- Needed: a carrier for the two valve motors of a dilutor, which also gives the outer case its side fixings.
- Datum: on the table, straight below the middle of the case's front bottom edge, which is 4.6 above it; x right, y rearward, z up; mm.
- Four posts with M3 threads end at y 42, x ±54, z 208 and 244.
- Each motor weighs 0.41 kg and extends 62 rearward. Axes at x ±30.5, z 222; pilot 22; four M3 on a 28 circle, at top, bottom and sides. Torque up to 1.2 N m.
- Two switches in front of the carrier have screws at x ±57, z 222, which a driver must reach from behind.
- The case is 133.8 wide inside at this depth. Its M4 side screws come in at y 52, z 194, and may carry 29 N each when the unit is lifted.
- Dry interior, 1,000 a year.

The motors need an upright face and the case needs two side faces, so a shallow channel does both jobs. I cut it by laser from 1.5 mm steel, fold two flanges and powder-coat it.

It is 133.4 wide, which leaves 0.2 mm to the case each side, so the side screws pull the wall in hardly at all. The flanges run rearward to y 66 and carry holes for M4 clinch nuts, since 1.5 mm is too thin to tap. They also stiffen the face.

The face is 64 high, from z 186 to 250, and takes in the posts and the side screws. The motors' overhang makes about 2 x 4 N x 31 = 250 N mm, only 7 N on posts 36 mm apart.

Each motor centres in a 22.2 mm hole. A 7 mm hole beside it lets a driver through to the switch's screw.

The model, in build123d:

```python
"""Bridge."""

import math
from build123d import *

UP = (0, 0, 1)
FRONT = (0, -1, 0)
CLEAR = {3: 3.4, 4: 4.5, 5: 5.5, 6: 6.6}
CLINCH = {3: (4.2, 6.3, 1.5), 4: (5.4, 7.9, 2)}  # shank, body, height
JAW_REACH = 12.5
SYRINGE_X = (-30.5, 30.5)
VALVE_Z = 222
SIDE_SCREW_AT = (52, 194)
BRIDGE_Y, BRIDGE_T, BRIDGE_W, BRIDGE_Z, BRIDGE_REAR = 42, 1.5, 133.4, (186, 250), 66
GEAR_PILOT = 22
GEAR_SCREW_R = 14
BRIDGE_POSTS = [(x, z) for x in (-54, 54) for z in (208, 244)]
INDEX_R = 19


def seat(point, way=UP, x=None):
    """A place whose z points that way."""
    return Plane(point, x_dir=x, z_dir=way).location


def level(z):
    return Plane.XY.offset(z)


def polar(radius, angle):
    return radius * math.cos(math.radians(angle)), radius * math.sin(math.radians(angle))


def bore(places, way, d, depth, lead=0, point=False):
    """Blind holes from faces that look that way, with a lead-in chamfer and a drill's point."""
    mouth = [(d / 2 + lead, 0), (d / 2, -lead)] if lead else [(d / 2, 0)]
    cutter = Solid.revolve(Face(Wire.make_polygon([(r, 0, z) for r, z in [(0, 0), *mouth, (d / 2, -depth), (0, -depth - 0.3 * d * point)]])), 360, Axis.Z)
    add([seat(p, way) * cutter for p in places], mode=Mode.SUBTRACT)


def elbow(corner, along, up, leg, rise, thickness):
    """A sheet's section at one square bend, into the open sketch: from its outer corner, leg one way and rise the other."""
    (a, b), t = corner, thickness
    with BuildSketch(mode=Mode.PRIVATE) as section:
        Polygon(*[(a + along * u, b + up * v) for u, v in ((0, 0), (leg, 0), (leg, t), (t, t), (t, rise), (0, rise))][::along * up], align=None)
        fillet(section.vertices().sort_by_distance((a, b, 0))[0], 2 * t)
        fillet(section.vertices().sort_by_distance((a + along * t, b + up * t, 0))[0], t)
    add(section.sketch_local)


GEAR_HOLES = [polar(GEAR_SCREW_R, a) for a in range(0, 360, 90)]
GEAR_SCREWS = [(x + a, VALVE_Z + b) for x in SYRINGE_X for a, b in GEAR_HOLES]
INDEX_SWITCHES = [(x + math.copysign(INDEX_R - 5 + JAW_REACH, x), VALVE_Z) for x in SYRINGE_X]

with BuildPart() as bridge:
    with BuildSketch(level(BRIDGE_Z[0])):
        for side in (-1, 1):
            elbow((side * BRIDGE_W / 2, BRIDGE_Y), -side, 1, BRIDGE_W / 2, BRIDGE_REAR - BRIDGE_Y, BRIDGE_T)
    extrude(amount=BRIDGE_Z[1] - BRIDGE_Z[0])
    bore([(x, BRIDGE_Y, VALVE_Z) for x in SYRINGE_X], FRONT, GEAR_PILOT + 0.2, BRIDGE_T)
    bore([(x, BRIDGE_Y, z) for x, z in BRIDGE_POSTS + GEAR_SCREWS], FRONT, CLEAR[3], BRIDGE_T)
    bore([(x, BRIDGE_Y, z) for x, z in INDEX_SWITCHES], FRONT, 7, BRIDGE_T)  # ways for the driver
    for side in (-1, 1):
        bore([(side * BRIDGE_W / 2, *SIDE_SCREW_AT)], (side, 0, 0), CLINCH[4][0], BRIDGE_T)

result = bridge.part
```
